At a robot's shoulder the lower arm hangs on a reducer on the left. Its free right leg is steadied by a ball bearing in a second arm, and this pin joins the two.

Distances run to the right from the robot's middle plane. The leg has a machined face at 91, a 44 mm bore behind it, 28 mm deep, and an M12 thread at the bottom of that bore. The bearing is a 6212 (60 mm bore, 22 wide) and sits from 94 to 116. The reducers already locate both arms sideways, so the bearing must not.

Radial load is up to 16 kN, swinging to and fro. The pin goes in from the right, by hand, in a place no press can reach. Afterwards a reducer face closes the space at 125. Quantity: 1,000 a year.

With no press in reach, both fits have to slide. The pin is turned from quenched and tempered 42CrMo4 and ground 0.03 mm under nominal on both diameters.

A 44 mm spigot, 26 mm long, enters the leg and stops on the 60 mm shoulder at the leg's face. The 60 mm part runs on to 116, the far side of the bearing. It has no collar or groove for the inner ring, so the ring can float and the two reducers don't fight over side position.

One M12 screw through the middle holds the pin. Its head sits in a 20 mm recess, 13 mm deep, and stays clear of the reducer.

The load acts at 105, 14 mm from the leg's face. 16 kN × 14 mm = 224 N·m, which on the drilled 44 mm spigot gives about 27 MPa. Chamfers of 1 mm guide pin and bearing together.

CAD program (FreeCAD, mm):

```python
"""Hub pin."""

import FreeCAD as App
import Part
from FreeCAD import Vector

PLAY = 0.06  # off the shaft of a pilot
HUB_PIN_FACE, HUB_SPIGOT, HUB_SPIGOT_L, HUB_SCREW_Y = -91, 44, 26, -103
CRANK_FACE = -94
HUB_BALL = (60, 110, 22)  # 6212; it floats on its pin, as the two gearboxes locate the arms
CHAMFER = 1


def sliding(d):
    return (d - PLAY / 2) / 2


def turned(profile):
    """The solid of a profile (radius, z) about Z."""
    points = [Vector(r, 0, z) for r, z in profile]
    face = Part.Face(Part.makePolygon(points + points[:1]))
    return face.revolve(Vector(0, 0, 0), Vector(0, 0, 1), 360)


spigot_r, pin_r = sliding(HUB_SPIGOT), sliding(HUB_BALL[0])
spigot_end = -HUB_PIN_FACE - HUB_SPIGOT_L
pin_end = HUB_BALL[2] - CRANK_FACE

result = turned([
    (6.75, spigot_end),
    (spigot_r - CHAMFER, spigot_end),
    (spigot_r, spigot_end + CHAMFER),
    (spigot_r, -HUB_PIN_FACE),
    (pin_r - CHAMFER, -HUB_PIN_FACE),
    (pin_r, -HUB_PIN_FACE + CHAMFER),
    (pin_r, pin_end - CHAMFER),
    (pin_r - CHAMFER, pin_end),
    (10, pin_end),
    (10, -HUB_SCREW_Y),
    (6.75, -HUB_SCREW_Y),
])
Part.show(result)
```
